An 8.4 kg battery in a sheet-metal box hangs between the four legs of a spray drone, and this part is the floor under it, 200 a year. Measured from the centre of its top face, the legs' clamps press on that face at ±158.9 and ±70 mm with M5 threads; the box, 180 mm wide, is fixed with M4 at ±77 and ±110 mm, and the pack slides on two runners at ±64 mm, held by M3 screws at y = -112 and 108 mm. The box's door hinges at the rear, y = -145 mm, on 2 mm rivets 7.6 mm down at x = ±50 and ±66 mm, and the box's thin front wall, outer face at y = 143.1 mm and lower edge 5 mm up, needs backing when the pack surges forward; full climb without the hose is 2.8 g, in spray.

At 2.8 g the pack presses with 8.4 × 9.81 × 2.8 = 231 N. Half of it on each runner, 95 mm inside the clamps, bends the sheet with 11 N m. On a plate 290 mm wide and 1.9 mm thick that is about 63 MPa, which 5052-H32 carries easily. It also bends without cracking and stands water.

The plate is 336 × 290 mm, so the clamps' screws keep about 9 mm to the edge. Two lips, each 180 mm long, are bent from the same blank. The rear one goes down 14 mm and takes the hinges. The front one stands 12 mm above the floor, right against the box's front wall, and overlaps it by 7 mm, so the wall's foot can't be pushed out. Both lips also stiffen the floor across its span.

Reliefs at the lips' ends keep the bends from tearing. The hinge's rivet holes are drilled after bending, since the bend's tolerance would shift them.

The model, in CadQuery:

```python
"""Battery tray."""

import math
import cadquery as cq

CLEAR = {3: 3.4, 4: 4.5, 5: 5.5, 6: 6.6}
SKID_X = 284
SHOE_D = 42
SKID_Z = SHOE_D / 2
LEG_Y, SPLAY = 70, 17
SIN, COS = math.sin(math.radians(SPLAY)), math.cos(math.radians(SPLAY))
TRAY_Z, TRAY, TRAY_T, TRAY_LIP = 332, (336, 290), 1.9, 14
HANGER_LIFT = 10
HANGER_SCREW_X = -27
HANGER_AT = (TRAY_Z + HANGER_LIFT - SKID_Z) / COS
TRAY_HOLES = [(s * (SKID_X - HANGER_AT * SIN + HANGER_SCREW_X), y) for s in (1, -1) for y in (-LEG_Y, LEG_Y)]
BOX = (180, 286, 122)
BOX_T = 1.52
BEND_R = 2
BOX_HOLES = [(x, y) for x in (-77, 77) for y in (-110, 110)]
DOOR_Y = -TRAY[1] / 2
DOOR_HINGE_X = 58
DOOR_HINGE_DROP = 1.5
DOOR_HINGE_HOLE = (6.1, 8)
RUNNER_Y = -2
RUNNER_SCREWS = (-110, 110)
FLOOR_RUNNER_X = 64  # close beside the box's feet, so that the tray's sag can't let the pack down on their screws


def angle_section(a, corner, b, t, radius=BEND_R):
    """The section of a sheet with one square bend; a, corner and b lie on the bend's outer side."""
    a, corner, b = cq.Vector(*a), cq.Vector(*corner), cq.Vector(*b)
    u, v = (a - corner).normalized(), (b - corner).normalized()
    outer = radius + t
    return (
        cq.Workplane("YZ")
        .moveTo(a.x, a.y)
        .lineTo(*(corner + u * outer).toTuple()[:2])
        .tangentArcPoint(corner + v * outer, relative=False)
        .lineTo(b.x, b.y)
        .lineTo(*(b + u * t).toTuple()[:2])
        .lineTo(*(corner + u * t + v * outer).toTuple()[:2])
        .tangentArcPoint(corner + u * outer + v * t, relative=False)
        .lineTo(*(a + v * t).toTuple()[:2])
        .close()
    )


HINGE_XS = [s * DOOR_HINGE_X + k * DOOR_HINGE_HOLE[1] for s in (-1, 1) for k in (-1, 1)]
LIP_RELIEF = (3, 7)
HINGE_RIVET_HOLE = 2.1
TRAY_RIVET_SEATS = [(x, -DOOR_HINGE_DROP - DOOR_HINGE_HOLE[0]) for x in HINGE_XS]
RUNNER_YS = [RUNNER_Y + y for y in RUNNER_SCREWS]
FLOOR_RUNNER_HOLES = [(s * FLOOR_RUNNER_X, y) for s in (-1, 1) for y in RUNNER_YS]

BOX_Y0 = DOOR_Y + BOX_T + 0.1
BOX_Y1 = BOX_Y0 + BOX[1] + 0.5
TRAY_STOP_Y = BOX_Y1 + TRAY_T  # the tray's front lip stands up, and backs the foot of the box's front wall against the pack

reliefs = (
    cq.Workplane("XY")
    .pushPoints([(0, DOOR_Y), (0, -DOOR_Y)])
    .rect(BOX[0] + 2 * LIP_RELIEF[0], 2 * LIP_RELIEF[1])
    .extrude(-TRAY_T)
    .edges("|Z")
    .fillet(1)
)
floor = (
    cq.Workplane("XY")
    .rect(*TRAY)
    .extrude(-TRAY_T)
    .edges("|Z")
    .fillet(8)
    .cut(reliefs)
    .pushPoints(TRAY_HOLES)
    .hole(CLEAR[5])
    .pushPoints(BOX_HOLES)
    .hole(CLEAR[4])
    .pushPoints(FLOOR_RUNNER_HOLES)
    .hole(CLEAR[3])
)

lip = angle_section((DOOR_Y + 20, 0), (DOOR_Y, 0), (DOOR_Y, -TRAY_LIP), TRAY_T).extrude(BOX[0] / 2, both=True)
stop = angle_section(
    (TRAY_STOP_Y - 20, -TRAY_T), (TRAY_STOP_Y, -TRAY_T), (TRAY_STOP_Y, TRAY_LIP - TRAY_T), TRAY_T
).extrude(BOX[0] / 2, both=True)

rivet_holes = (
    cq.Workplane("XZ", origin=(0, DOOR_Y, 0))
    .pushPoints(TRAY_RIVET_SEATS)
    .circle(HINGE_RIVET_HOLE / 2)
    .extrude(-TRAY_T)
)

result = floor.union(lip).union(stop).cut(rivet_holes)
```
